The longest dipole of a log-periodic antenna works as a half wave at about 160 MHz. It consists of two equal rods, one on each of two booms, pointing opposite ways. Design one rod.

Datum: the boom's centreline.

- The rod stands square on a flat aluminium face, 10 mm from the datum. Up to 10 mm of width is free there.
- Its tip is 470 mm from the datum.
- A countersunk M4 × 30 screw comes through the boom, which is 20 mm thick, from the opposite face and draws the rod on. The joint carries radio current.
- The antenna is used with its rods level or upright, and the rod must hold its own weight without the joint opening.
- The tip is at eye height in a busy test room.
- Mostly indoors, occasionally outdoors.

400 rods a year.

From seat to tip the rod is 460 mm long. I use 10 mm aluminium 6061-T6 bar, the full width of the seat: it conducts well, matches the boom and weighs 0.1 kg.

The joint's worst case is a level rod, 0.96 N acting 230 mm out, or 0.22 N·m. A 10 mm round seat stays closed if the screw pulls at least 8 × 220 / 10 = 176 N, which an M4 screw exceeds easily.

The screw passes 20 mm of boom, so 10 mm of it enters the rod. The thread is 11.5 mm deep, with the tap drill's run-out beyond it, so the screw can't bottom before the faces meet.

The bar is sawn, then faced, drilled and tapped on the lathe. The tip is rounded to a 4 mm radius with a 2 mm flat, so that it has no sharp edge at eye height.

The model, in FreeCAD:

```python
"""Rod 01. One half of dipole n, counted from 0 at the longest.

The origin is the middle of the seat, 10 mm from the boom's centreline; z runs to the tip.
"""

import FreeCAD as App
import Part
from FreeCAD import Vector

PITCH = {3: 0.5, 4: 0.7, 5: 0.8, 6: 1}
BOOM = 20
TAU = 0.852
FIRST_TIP = 470
ROD_D = [10] * 6 + [8] * 5 + [6] * 7 + [5] * 2
ROD_L = [round(2 * FIRST_TIP * TAU**n - BOOM) / 2 for n in range(len(ROD_D))]
ROD_SCREW = [(4, 30) if d > 6 else (3, 25) for d in ROD_D]
ROD_TIP_FLAT = 2


def tapped(body, d, depth):
    """A blind thread, and the tap drill's run-out beyond it."""
    pitch = PITCH[d]
    thread = Part.makeCylinder(d / 2, depth)
    drill = Part.makeCylinder(round(d - pitch, 1) / 2, depth + 3 * pitch)
    return body.cut(thread).cut(drill)


def rod_thread(n):
    return ROD_SCREW[n][1] - BOOM + 1.5


n = 0

rod = Part.makeCylinder(ROD_D[n] / 2, ROD_L[n])
tip = [e for e in rod.Edges if e.CenterOfMass.z > ROD_L[n] - 0.01]
rod = rod.makeFillet((ROD_D[n] - ROD_TIP_FLAT) / 2, tip)
rod = tapped(rod, ROD_SCREW[n][0], rod_thread(n))

result = rod
Part.show(result)
```
